The lid of a heated bath is lifted by hand, often in gloves, while its steel is at up to 90 °C. Design the handle. It stands on the lid's flat top and is held by two 3.5 x 13 tapping screws, 94 mm apart, which come up through 2 mm of sheet. Four fingers, 75 mm across and 15 mm thick, must pass under it, with at least 30 mm of height in the middle. The lid assembly weighs only 0.7 kg, but it can stick, so allow for a 50 N pull at the middle. Steam, water and glycol reach it from all sides. Quantity: 1,500 a year.

Metal would carry the lid's heat to the fingers, so this is a moulding. The material is a hydrolysis-stabilised PA66-GF30, as moulded into car radiator tanks: it stands hot water and glycol, stays stiff enough at 90 °C and takes self-tapping screws. PBT-GF30 takes the same screws, but it does not last in this steam: water above about 60 °C slowly breaks it down, so the handle would turn brittle and could snap with a hot lid in the hand.

The shape is an arch 116 mm long, 17 wide and 41 high. The finger room is 84 mm wide at the lid and 34.5 high in the middle. Everything is cored from below to 2.5 mm walls, so it cools evenly, and the sides have 1 degree of draft. The bar is therefore a channel, open underneath and 6.5 mm deep at the crown. Taken as a beam between the screws, it sees 50 x 94 / 4 = 1,175 N mm, which on a second moment of about 190 mm⁴ gives some 26 MPa. That is well below what the PA66-GF30 bears hot and wet.

Inside each foot stands a boss of about 7 mm. Its pilot hole tapers from 2.8 to 2.5 mm and is 15 mm deep, and the screw reaches 11 mm into it. The upper edges are rounded 1.5 mm for the hand.

CAD program (CadQuery, mm):

```python
"""Handle, moulded in hydrolysis-stabilised PA66-GF30."""

import cadquery as cq


def pairs(x, *ys):
    return [(side * x, y) for y in ys for side in (-1, 1)]


HANDLE_L, HANDLE_W, HANDLE_H, HANDLE_SCREWS = 116, 17, 41, pairs(47, 0)


def arch(half, shoulder, crown, width):
    """An arch on z = 0 whose legs lean in for draft."""
    top = half - shoulder / 20
    return (
        cq.Workplane("XZ")
        .moveTo(-half, 0)
        .lineTo(half, 0)
        .lineTo(top, shoulder)
        .threePointArc((0, crown), (-top, shoulder))
        .close()
        .extrude(width / 2, both=True)
    )


def drafted_arch(inset):
    return (
        cq.Workplane("XY")
        .rect(2 * HANDLE_L, HANDLE_W - 2 * inset)
        .extrude(HANDLE_H + 1, taper=1)
        .intersect(arch(HANDLE_L / 2 - inset, 6 - inset / 3, HANDLE_H - inset, 2 * HANDLE_W))
    )


def screw_cones(bottom_radius, top_radius, height):
    cone = cq.Solid.makeCone(bottom_radius, top_radius, height)
    return cq.Workplane("XY").pushPoints(HANDLE_SCREWS).eachpoint(lambda loc: cone.moved(loc))


FINGER_ROOM, HANDLE_WALL = (42, 14, HANDLE_H - 6.5), 2.5

# cored from below round two screw bosses
core = drafted_arch(HANDLE_WALL).cut(screw_cones(3.4, 3.7, 30))

handle = (
    drafted_arch(0)
    .edges("%ELLIPSE")
    .fillet(1.5)
    .cut(arch(*FINGER_ROOM, 2 * HANDLE_W))
    .cut(core)
    .cut(screw_cones(1.42, 1.25, 15))
)

result = handle
```
